In each pole of a breaker, a drive link passes through a slot in the insulating wall between the mechanism and the arc. Hot gas must not blow out through that slot. We need a cover that moves with the link: three per breaker, 9,000 a year.

Heights are from the slot's lower edge, at the wall's inner face.

- The slot is 11 mm wide and 38 mm high.
- The link is 10 mm thick and 16 mm high, made of glass laminate. Closed, it slopes by 22° and its top edge crosses the wall at 33 mm. Open, it slopes by 13° and crosses at 18 mm.
- Two lips on the arc side, from 5 to 17 mm high, guide the cover. They leave 1.9 mm to the wall and 23.5 mm between their sides.
- Behind each lip the mould leaves an opening through the wall, from 8.7 to 11.8 mm off the slot's middle and from 4.7 to 17.3 mm high. The cover has to lie over these too.
- The link moves over in about 30 ms.
- Arc, soot and a burst of pressure from the inside; the part must insulate and not track.

The slot has to stay covered while the link moves up and down in it by 15 mm. A flat plate with a window for the link does that, and the link itself carries it along.

It lies on the arc side of the wall, so the gas presses it against the slot instead of lifting it off.

The plate is 62 mm high. It overlaps the slot's lower end by about 5 mm when the breaker is closed, and its upper end by about 4 mm when open. At 23 mm wide and 1.5 mm thick it slides freely between the lips. It also covers the openings behind them, but for a slit of about 0.3 mm along the outer edge of each. The slit lies behind the lip, but gas can still reach it round the plate's edge, so the plate misses this need. A wider plate would jam, as each opening reaches as far out as the side of its lip. The openings themselves must be closed: a plug of GPO-3 is glued into each from the mechanism's side, flush with the wall's inner face so that the plate still slides.

The window is 10.4 x 19 mm. That leaves 0.2 mm on each side of the link. In height, the sloping link fills nearly 18 mm of it when closed, so it takes the plate along both ways without jamming as its slope changes.

GPO-3 glass laminate withstands arcs and doesn't track easily. It is routed, because a laser would char the edge, and a charred edge conducts.

The part in OpenSCAD (millimetres):

```openscad
// Link shutter.
// Rides on the pole link and covers its slot from inside, so that the arc's pressure holds it on the wall.
// The origin is at the link's top edge: 33 mm above the slot's lower edge when closed, 18 mm when open.

$fn = 96;

PLAY = 0.2;  // between the window and each side of the link
SHUTTER_HALF = 11.5;
SHUTTER_T = 1.5;
SHUTTER_Z = [-38, 24];  // heights from the link's top edge, 0.4 below the top of the window
SHUTTER_WINDOW = 18.2;
POLE_LINK_T = 10;

module rect(u0, u1, v0, v1, r = 0) {
    offset(r = r)
        offset(delta = -r)
            translate([u0, v0])
                square([u1 - u0, v1 - v0]);
}

module around(centre, w, h, r = 0) {
    rect(centre[0] - w / 2, centre[0] + w / 2, centre[1] - h / 2, centre[1] + h / 2, r);
}

module link_shutter() {
    linear_extrude(height = SHUTTER_T)
        difference() {
            rect(-SHUTTER_HALF, SHUTTER_HALF, SHUTTER_Z[0], SHUTTER_Z[1], 3);
            around([0, -SHUTTER_WINDOW / 2], POLE_LINK_T + 2 * PLAY, SHUTTER_WINDOW + 4 * PLAY, 1);
        }
}

link_shutter();
```
